Job: hang things on a level tube, 16 mm outside, in a drone's landing gear. Four of these parts carry the spray tank with the battery on it, and two hold a 0.33 kg radar.

Taking the tube's axis as datum, the M5 screw that holds the load stands 34 mm to one side. The radar's foot is flat and lies 11 mm from the axis, square to the screw. The tank bears on the opposite face, and its height will follow yours. The clamp must be free to slide and turn on the tube until the load has placed it, and then be locked from one side with a hex key.

The full tank's weight lies off centre, so at full thrust the most loaded one carries about 120 N at its screw. Landing shocks come on top, so leave a good margin. It gets wet with spray. Quantity: 600 a year.

It must first move and then grip, so I use a slit ring: 16.05 mm bore, 3 mm wall, 14 mm wide, with a 1.2 mm slit through an ear. One M4 screw draws the ear shut, with a clearance hole in one half and the thread in the other, so no nut is needed.

A tab 5 mm thick reaches out on the opposite side, flush with the ring's underside 11 mm from the axis, with a 5.5 mm hole at 34 mm. At the ring 120 N bends it with 2.8 N m, or 47 MPa on 14 x 5 mm. In 6061 yield is about five times that, so the tab bears some 600 N. Whether a hard landing stays below this has to be tried. A fillet of about 4 mm eases the corner. The grip against turning on the tube rests on friction and has to be tried.

The clamp is milled from solid and anodised.

The model, in CadQuery:

```python
"""Rail clamp. Its tab points along -x, flush with the ring's underside."""

import math
import cadquery as cq

CLEAR = {4: 4.5, 5: 5.5}
SEAT = 0.1  # a tube's seat over the tube
LEAD_IN = 0.4
SMALL_D = 16
TEE_EAR = 8
TEE_EAR_Z = (-7, 5)
TEE_SLIT = 1.2
RAIL_CLAMP_W = 14
TAB_REACH = 34
TAB_T = 5


def touch(point, r, sense):
    """Where a line from a point touches the circle r about the origin."""
    a = math.atan2(point[1], point[0]) + sense * math.acos(r / math.hypot(*point))
    return r * math.cos(a), r * math.sin(a)


RAIL_RING = SMALL_D / 2 + 3

bore = SMALL_D + SEAT / 2
low, high = TEE_EAR_Z
end = (RAIL_RING + TEE_EAR, low)
ear_x = RAIL_RING + TEE_EAR / 2

# ring, ear and tab in one profile
clamp = (
    cq.Workplane("XZ")
    .moveTo(-TAB_REACH - 7, -RAIL_RING)
    .lineTo(0, -RAIL_RING)
    .tangentArcPoint(touch(end, RAIL_RING, -1), relative=False)
    .lineTo(*end)
    .lineTo(end[0], high)
    .lineTo(RAIL_RING, high)
    .lineTo(RAIL_RING, RAIL_RING)
    .lineTo(-RAIL_RING, RAIL_RING)
    .lineTo(-RAIL_RING, TAB_T - RAIL_RING)
    .lineTo(-TAB_REACH - 7, TAB_T - RAIL_RING)
    .close()
    .moveTo(0, 0)
    .circle(bore / 2)
    .extrude(RAIL_CLAMP_W / 2, both=True)
)

# lead-in at both ends of the bore
clamp = clamp.edges(cq.selectors.RadiusNthSelector(0)).chamfer(LEAD_IN)

# corner between the tab and the ring's back
clamp = clamp.edges("|Y").edges(
    cq.selectors.NearestToPointSelector((-RAIL_RING, 0, TAB_T - RAIL_RING))
).fillet(4.2)

slit = cq.Workplane("XY").box(
    RAIL_RING + TEE_EAR, RAIL_CLAMP_W, TEE_SLIT, centered=(False, True, True)
)
ear_clearance = cq.Workplane("XY").center(ear_x, 0).circle(CLEAR[4] / 2).extrude(high)
ear_thread = cq.Workplane("XY").center(ear_x, 0).circle(4 / 2).extrude(-RAIL_RING)
tab_hole = cq.Workplane("XY").center(-TAB_REACH, 0).circle(CLEAR[5] / 2).extrude(-RAIL_RING)

result = clamp.cut(slit).cut(ear_clearance).cut(ear_thread).cut(tab_hole)
```
